In a bottling machine, star wheels pass glass bottles of 82 mm diameter from one station to the next, each wheel made of two identical plates on one spindle; 144 plates are needed a year. About the spindle's axis, a plate carries eight bottles with their centres on a 240 mm circle, between curved guides of 163 mm inner radius, and sits on a hub with a 65 mm diameter, 20 mm long, a 110 mm flange and two 10 mm drive pins on a 90 mm circle; plates of the neighbouring wheels run 22 mm higher or lower, underside to underside. It is splashed with water and wine, must not chip glass, and in a jam may see 800 N on one tooth, when it may give way but must be easy to replace.

Glass wants a soft, washable partner, so the plate is HDPE, milled from 20 mm sheet. That matches the hub's length and leaves 2 mm to the neighbouring wheels' plates. A mould would not pay for 144 plates a year.

The pockets have a 42 mm radius, 1 mm more than the bottle. The rim ends only 2 mm outside the circle of bottle centres; the guides hold the bottles in, and longer teeth would clip them as they leave. Tooth corners are rounded to 2 mm.

Between two pockets the tooth is 7.8 mm at its narrowest. A jam bends it with about 800 × 9 / (20 × 7.8² / 6) = 35 MPa, more than HDPE holds, so a cheap plate yields first. It lifts off its two pins, through 10.2 mm holes, once the hub is loosened.

The part in build123d (millimetres):

```python
"""Star."""

import math
from collections import namedtuple
from functools import cache
from build123d import *

PITCH = {3: 0.5, 4: 0.7, 5: 0.8, 6: 1.0, 8: 1.25, 10: 1.5, 12: 1.75, 16: 2.0}  # ISO metric coarse threads
NZ = (0, 0, -1)
BOTTLE_D = 82
MODULE = 5
TEETH_A_POCKET = 6
STAR_TEETH = 48
BUSH_D = 65
HUB_PIN = 10
HUB_PCD = 90
STAR_T = 20
STAR_RIM = 2
Bore = namedtuple("Bore", "at along d depth tap blind head sink", defaults=(False, False, None, None))
STANDING = (Align.CENTER, Align.CENTER, Align.MIN)


def drilled(d, points, along, depth):
    return [Bore(p, along, d, depth) for p in points]


def facing(at, way):
    """The place at a point whose Z points the given way."""
    return Location(Plane(origin=at, z_dir=way))


def cut_holes(holes):
    """Cuts the holes into the part that is being built. Under a blind thread the tap drill goes three pitches on."""
    kinds = {}
    for h in holes:
        kinds.setdefault(h[2:], []).append(facing(h.at, h.along))
    for (d, depth, tap, blind, head, sink), places in kinds.items():
        with Locations(*places):
            Cylinder(d / 2, depth, align=STANDING, mode=Mode.SUBTRACT)
            if tap and blind:
                Cylinder(round(d - PITCH[d], 1) / 2, depth + 3 * PITCH[d], align=STANDING, mode=Mode.SUBTRACT)
            if head:
                Cylinder(head[0] / 2, head[1], align=STANDING, mode=Mode.SUBTRACT)
            if sink:
                Cone(sink / 2, d / 2, (sink - d) / 2, align=STANDING, mode=Mode.SUBTRACT)


def polar(r, angle, centre=(0, 0)):
    return centre[0] + r * math.cos(math.radians(angle)), centre[1] + r * math.sin(math.radians(angle))


def circle_of(count, d, z=0, start=0):
    return [(*polar(d / 2, start + k * 360 / count), z) for k in range(count)]


def pitch_r(teeth):
    return MODULE * teeth / 2


def pin_holes(thick):
    return drilled(HUB_PIN + 0.2, circle_of(2, HUB_PCD, thick), NZ, thick)


@cache
def make_star(teeth):
    with BuildPart() as star:
        with BuildSketch() as plan:
            Circle(pitch_r(teeth) + STAR_RIM)
            with PolarLocations(pitch_r(teeth), teeth // TEETH_A_POCKET):
                Circle(BOTTLE_D / 2 + 1, mode=Mode.SUBTRACT)
            fillet(plan.vertices(), 2)
            Circle(BUSH_D / 2, mode=Mode.SUBTRACT)
        extrude(amount=STAR_T)
        cut_holes(pin_holes(STAR_T))
    return star.part


result = make_star(STAR_TEETH)
```
